- Job: pass a piston rod's push to the front plate of a slide, without forcing rod and guide into line.
- Rod: 5.96 mm, with an M5 end. Between them a cone of 20° to the axis rises from 4.8 mm; the collar seats on it at 5.7 mm, 10.5 mm from the rod's tip.
- Plate: a web 4 mm thick with a slot 8.6 mm wide, open downward. Radial float 0.3 mm, end play about 0.05 mm.
- Behind the web: a recess 13 mm wide. Fixed parts come within 2.9 mm of the web at the end of travel.
- In front, a round nut clamps against the collar's end.
- Push: 201 N at 10 bar.
- Volume: 6,000 a year.

End play is what matters here. The neck is 4.06 mm long for a 4 mm web, and anodising takes about 0.01 mm of the difference. Neck and flange face are turned in one chucking, since any error between them goes straight into the play.

The neck's diameter of 8 mm gives 0.3 mm of float all round in the 8.6 mm slot. The flange is 11.8 mm across, so it can float inside the 13 mm recess, and 2.5 mm thick, which fits the 2.9 mm behind the web. It bears on about 27 mm² of web: 201 / 27 = 7.4 MPa.

An M5 thread runs right through and opens in a 20° mouth, 5.7 mm wide, that centres the collar on the rod's cone. The material is free-cutting steel 11SMnPb30, zinc plated.

The model, in CadQuery:

```python
"""Coupling collar. z points rearward from the neck's end, where the nut clamps."""

import cadquery as cq

LEAD = 0.3  # chamfer on the front edges of neck and flange
WEB_T = 4  # between each nut and its collar
ROD_PLAY = 0.06  # its end play, of which anodising takes 0.01
ROD_THREAD = 5
ROD_LEAD_ANGLE = 20
ROD_SEAT_D = 5.7  # the collar seats on the rod's cone, up to this diameter
COLLAR_D = 11.8
COLLAR_T = 2.5
NECK_D = 8
NECK_L = WEB_T + ROD_PLAY


def rod_seat(part):
    """A thread for the rod, with a mouth that fits its cone, at the current places."""
    return part.cskHole(ROD_THREAD, ROD_SEAT_D, 2 * ROD_LEAD_ANGLE)


neck = cq.Workplane("XY").circle(NECK_D / 2).extrude(NECK_L).faces("<Z").chamfer(LEAD)
flange = (
    cq.Workplane("XY", origin=(0, 0, NECK_L))
    .circle(COLLAR_D / 2)
    .extrude(COLLAR_T)
    .faces("<Z")
    .chamfer(LEAD)
)
collar = rod_seat(neck.union(flange).faces(">Z").workplane(origin=(0, 0, 0)))

result = collar
```
